- Lever that turns a micro servo's rotation into the pull of a pushrod. Users want several directions and radii to choose from.
- Datum: the top end of the servo's output spline, z = 0. The spline has 20 serrations, 4.8 mm over the tips and 4.3 at the roots, and reaches down to z = -2.6. The housing's roof lies at z = -3.1.
- A 2 x 5 mm screw, head 3.3 x 1.3 mm, goes down the axis into the spline.
- Pushrods need 1 mm holes, from about 5 mm to at least 15 mm radius.
- Screw head included, nothing may rise above z = 2.3.
- Torque at stall 0.176 N m, either way: 12 N at 15 mm.
- Fitted and removed by hand; 0 to 55 degrees C.
- Supply 1,000,000 a year.

A cross gives four directions from one part. Two long arms reach 16.3 and 18.5 mm and two short ones 8.4 mm, with holes every 2 mm from 4.8 mm out to 16.8.

The long arms taper towards their tips, as the bending does. At stall, 11.9 N in the outer hole of the 16.3 mm arm gives 119 N mm at its innermost hole. The arm is 5.4 mm wide and 1.4 thick there, so the stress is about 18 MPa, which acetal bears easily. It is also slippery enough for a wire to turn in its holes.

The 6.9 mm hub hangs below the arms and covers 2 mm of the spline, staying 1.1 mm clear of the roof. Its serrations are 0.03 mm tight, a push fit for the thumb, with a cone to start them. The screw clamps a small raised land onto the spline's end, and its head sits 0.8 mm deep in the hub.

The mould parts under the arms, so it needs no slides.

The part in build123d (millimetres):

```python
"""Horn. Cross horn, with its top face at z = 0."""

from math import atan2, cos, degrees, radians, sin
from build123d import *

DRAFT = 0.5
EDGE_R = 0.2
LEAD_IN = 0.1
SPLINE_TEETH, SPLINE_D, SPLINE_ROOT_D, TIP_Z = 20, 4.8, 4.3, 29.7
SPLINE_GRIP = 0.03  # the horn is a thumb's push fit
HORN_LAND_D = 2.8
HORN_LAND_H = 0.2
HORN_TOP_Z = 31.5
HORN_T = 1.4
HORN_HUB_D, HORN_HUB_Z, HORN_SEAT_D, HORN_SEAT_DEPTH, HORN_BORE = 6.9, 27.7, 4.7, 0.8, 2.2
LONG_ARMS = [(0, 16.3, 6.2, 6), (180, 18.5, 7.0, 7)]  # direction, reach, width at the hub, holes
ARM_TIP_W, SHORT_ARM, SHORT_ARM_W, SHORT_ARM_HOLES = 3.8, 8.4, 3.8, 2
HORN_HOLE_D, HORN_HOLE_R0, HORN_HOLE_PITCH = 1.0, 4.8, 2.0  # pushrod holes
UP = (Align.CENTER, Align.CENTER, Align.MIN)


def level(z):
    return Plane.XY.offset(z)


def polar(radius, angle):
    return radius * cos(radians(angle)), radius * sin(radians(angle))


def serrations(more, first_tooth):
    pitch, tip_r, root_r = 360 / SPLINE_TEETH, (SPLINE_D + more) / 2, (SPLINE_ROOT_D + more) / 2
    tooth = [(root_r, -0.4), (tip_r, -0.12), (tip_r, 0.12), (root_r, 0.4)]
    with BuildSketch(mode=Mode.PRIVATE) as outline:
        Polygon(*[polar(r, first_tooth + (k + part) * pitch) for k in range(SPLINE_TEETH) for r, part in tooth], align=None)
    return outline.sketch


hub_h, socket_h = HORN_TOP_Z - HORN_HUB_Z, TIP_Z - HORN_HUB_Z
with BuildPart() as horn:
    with BuildSketch():
        for direction, reach, root_w, _ in LONG_ARMS:
            tip_x = reach - ARM_TIP_W / 2
            lean = degrees(atan2((root_w - ARM_TIP_W) / 2, tip_x))
            dx, dy = polar(ARM_TIP_W / 2, 90 - lean)
            with BuildSketch(mode=Mode.PRIVATE) as arm:
                with BuildLine():
                    Polyline((tip_x + dx, dy), (0, root_w / 2), (0, -root_w / 2), (tip_x + dx, -dy))
                    ThreePointArc((tip_x + dx, -dy), (reach, 0), (tip_x + dx, dy))
                make_face()
            add(arm.sketch, rotation=direction)
        SlotOverall(2 * SHORT_ARM, SHORT_ARM_W, rotation=90)
    extrude(amount=-HORN_T)
    fillet(horn.edges().group_by(Axis.Z)[-1], EDGE_R)
    with BuildSketch(level(-EDGE_R)):
        Circle(HORN_HUB_D / 2)
    extrude(amount=EDGE_R - hub_h, taper=DRAFT)
    with BuildSketch(level(-hub_h)):
        add(serrations(-SPLINE_GRIP, 0))
    extrude(amount=socket_h + HORN_LAND_H, mode=Mode.SUBTRACT)
    with Locations((0, 0, -hub_h)):
        Cone(SPLINE_D / 2 + LEAD_IN, SPLINE_ROOT_D / 2 - LEAD_IN, 0.45, align=UP, mode=Mode.SUBTRACT)
    with Locations((0, 0, socket_h - hub_h)):
        Cylinder(HORN_LAND_D / 2, HORN_LAND_H, align=UP)  # the screw clamps this land on the spline's end
    CounterBoreHole(HORN_BORE / 2, HORN_SEAT_D / 2, HORN_SEAT_DEPTH)
    rows = [(direction, holes) for direction, _, _, holes in LONG_ARMS] + [(90, SHORT_ARM_HOLES), (270, SHORT_ARM_HOLES)]
    with Locations([polar(HORN_HOLE_R0 + k * HORN_HOLE_PITCH, direction) for direction, holes in rows for k in range(holes)]):
        Hole(HORN_HOLE_D / 2)

result = horn.part
```
